- This is the bottom long member on the starboard side of a towed sonar cage, 3,000 mm long. It carries the floor members and a sonar array.
- Datum: nose = 0, measured aft; heights from the rail's underside.
- Below: skid legs at 400, 1,215, 2,340 and 2,900, and a skid front that rises toward the nose at 40° and meets the underside from 119 to 212. Its front line should run on up to the nose.
- Above, at height 100: posts at 0, 250, 1,195, 2,320 and 2,960.
- Inboard: floor members up to 75 mm deep end in it.
- Outboard: a 19 kg array on four M10 bolts at 815, 1,145, 1,805 and 2,135, height 50. The array's potted inserts may stray by 1.4 mm over their span.
- Load at proof: 7.5 kN, spread over 2,730 mm.
- Seawater; one a year.

Legs and posts leave 100 mm of height, and the floor members need a pocket to end in. S235 channel of 100 × 50 × 5, open inboard, gives both: 90 mm clear between the flanges and a flat web outside for the array.

The spread load bends it with 7.5 × 2.73 / 8 = 2.6 kN m, which is 89 MPa on 28.7 cm³.

The front end is sawn at 40° to the underside. Its top then reaches the nose and its bottom starts 119 mm aft, so the slope of the skid front runs on without a step that could catch.

The four array holes are 12 mm for M10 bolts. The 2 mm of room covers the 1.4 mm by which the inserts stray. They lie at mid-height, where they cost the beam almost nothing. The rail is sawn, drilled and broken by 0.4 mm at both ends.

The model, in CadQuery:

```python
"""Lower rail starboard.

In the result, z runs aft from 59.6 mm behind the nose, x up from the rail's mid-height, and y inboard from the web's outer face.
"""

from math import radians, tan
import cadquery as cq

EDGE_BREAK = 0.4  # cut edges that a hand meets are ground off before the coat
LENGTH = 3000
RAIL_W, RAIL_H, RAIL_WALL = 100, 50, 5
RAKE = 40
RAKE_RUN = RAIL_W / 2 / tan(radians(RAKE))
ARRAY_Y = 1475
ARRAY_BOLT_YS = (-660, -330, 330, 660)
ARRAY_HOLE = 12  # ISO 273 coarse for M10: the potted inserts stray by up to 1.4 over their span

# A length of stock along z with its two cuts and its holes.
end = LENGTH - RAKE_RUN
channel = (
    cq.Workplane("XY", origin=(0, RAIL_WALL, -RAIL_W))
    .box(RAIL_W - 2 * RAIL_WALL, RAIL_H, LENGTH + 2 * RAIL_W, centered=(True, False, False))
)
bores = (
    cq.Workplane("XZ")
    .pushPoints([(0, ARRAY_Y + y - RAKE_RUN) for y in ARRAY_BOLT_YS])
    .circle(ARRAY_HOLE / 2)
    .extrude(-12)
)
sawn = (
    cq.Workplane("XZ")
    .polyline([(RAIL_W / 2, -RAKE_RUN), (RAIL_W / 2, end), (-RAIL_W / 2, end), (-RAIL_W / 2, RAKE_RUN)])
    .close()
    .extrude(-RAIL_H)
    .cut(channel)
    .cut(bores)
)

# Both ends have their edges broken.
result = sawn.faces("<Z or >Z").edges().chamfer(EDGE_BREAK)
```
